- Closes the open side of a drone's motor controller against rain.
- Datum: centre of the case's rim, which is 124 x 114 mm with R7 corners.
- Case: M4 threads at x ±56, y ±51. The screws also pass the 3 mm ears of the bracket that the controller hangs on. The bracket's hollow shroud bears on the lid's outer face too, with a rim 98 x 112 mm outside and about 2 mm wide.
- Gasket: a 1.25 mm rubber sheet, sticky on both faces, lies between lid and rim and is to be squeezed to 1 mm.
- Three sockets pass through the lid on y = 0: 24 mm across at x = -32, 21 mm at x = 0 and x = 30. Their flanges, 5 mm larger across, press on the gasket from inside.
- Up to 3 mm of thickness is free.
- Outdoors, in rotor wash.
- Needed: 80,000 a year, four to a craft.

A flat cover with seven holes is a blanking job: one stroke of a compound die pierces the holes and cuts the outline, so they keep their places to each other. Aluminium 5052 stands up to weather without a coating.

The outline matches the rim, 124 x 114 mm with R7 corners, so the gasket is backed right to its edge. The sheet is 1.52 mm thick.

The screw holes are 4.5 mm, the normal clearance for M4. The socket holes are 0.5 mm larger than the sockets, 24.5 and 21.5 mm. That leaves a ring about 2 mm wide over each flange, which has to seal there as well. The narrowest web between two holes is 8.5 mm.

There are no bends, ribs or threads: the bracket's ears back the lid at its corners and the shroud's rim backs it between them, and the screws bite in the case.

Inside that rim the sheet is too limp for a gasket of solid rubber. To squeeze that by a fifth takes about 0.5 MPa, or 260 N on the 525 mm² over the three flanges, and the lid would bow about 1 mm, four times the squeeze. So the gasket's designer is asked for soft closed-cell EPDM sponge, the same 1.25 mm thick. It yields by a fifth at about 0.03 MPa, which is 16 N on the flanges and bows the lid by less than 0.1 mm.

With the rim, such a sponge bears only about 50 N in all, and the four M4 screws would crush it. So the case's designer is asked for a stop round each screw hole, 1 mm high and 6.5 mm across, and the gasket's designer for 6.5 mm screw holes that fit round the stops. The lid's own 4.5 mm holes leave a ring 1 mm wide that bears on each stop. The lid is thus screwed down onto metal, and the gap stays at 1 mm. The sponge's seal is narrowest between a stop and the case's hollow, at 0.9 mm.

CAD program (build123d, mm):

```python
"""Controller lid."""

from build123d import *

def level(z):
    return Plane.XY.offset(z)


def corners(x, y):
    return [(x, y), (-x, y), (-x, -y), (x, -y)]


CLEARANCE = {3: 3.4, 4: 4.5, 5: 5.5, 6: 6.6, 8: 9, 10: 11}  # ISO 273 medium
CUT = Mode.SUBTRACT
ASIDE = Mode.PRIVATE
ESC_L = 124
ESC_H = 114
ESC_LID_T = 1.52
ESC_SCREWS = corners(56, 51)
ESC_PORTS, PORT_D = (-32, 0, 30), (24, 21, 21)  # supply, lower motor, upper motor


def outline(points, r=0, plane=Plane.XY):
    """A polygon on a plane, its corners rounded."""
    points = [tuple(p)[:2] for p in points]
    if sum(a[0] * b[1] - b[0] * a[1] for a, b in zip(points, points[1:] + points[:1])) < 0:
        points.reverse()
    with BuildSketch(plane, mode=ASIDE) as sketch:
        Polygon(*points, align=None)
        if r:
            fillet(sketch.vertices(), r)
    return sketch.sketch


def oblong(x0, x1, y0, y1, r=0, plane=Plane.XY):
    return outline([(x0, y0), (x1, y0), (x1, y1), (x0, y1)], r, plane)


def esc_outline(inset=0, z=0):
    return oblong(inset - ESC_L / 2, ESC_L / 2 - inset, inset - ESC_H / 2, ESC_H / 2 - inset, 7 - inset, level(z))


ESC_LID_HOLES = [*[{"d": CLEARANCE[4], "at": at} for at in ESC_SCREWS], *[{"d": d + 0.5, "at": (x, 0)} for x, d in zip(ESC_PORTS, PORT_D)]]
thickness = ESC_LID_T

with BuildPart() as sheet:
    with BuildSketch():
        add(esc_outline())
        for h in ESC_LID_HOLES:
            with Locations(h["at"]):
                Circle(h["d"] / 2, mode=CUT)
    extrude(amount=thickness)

result = sheet.part
```
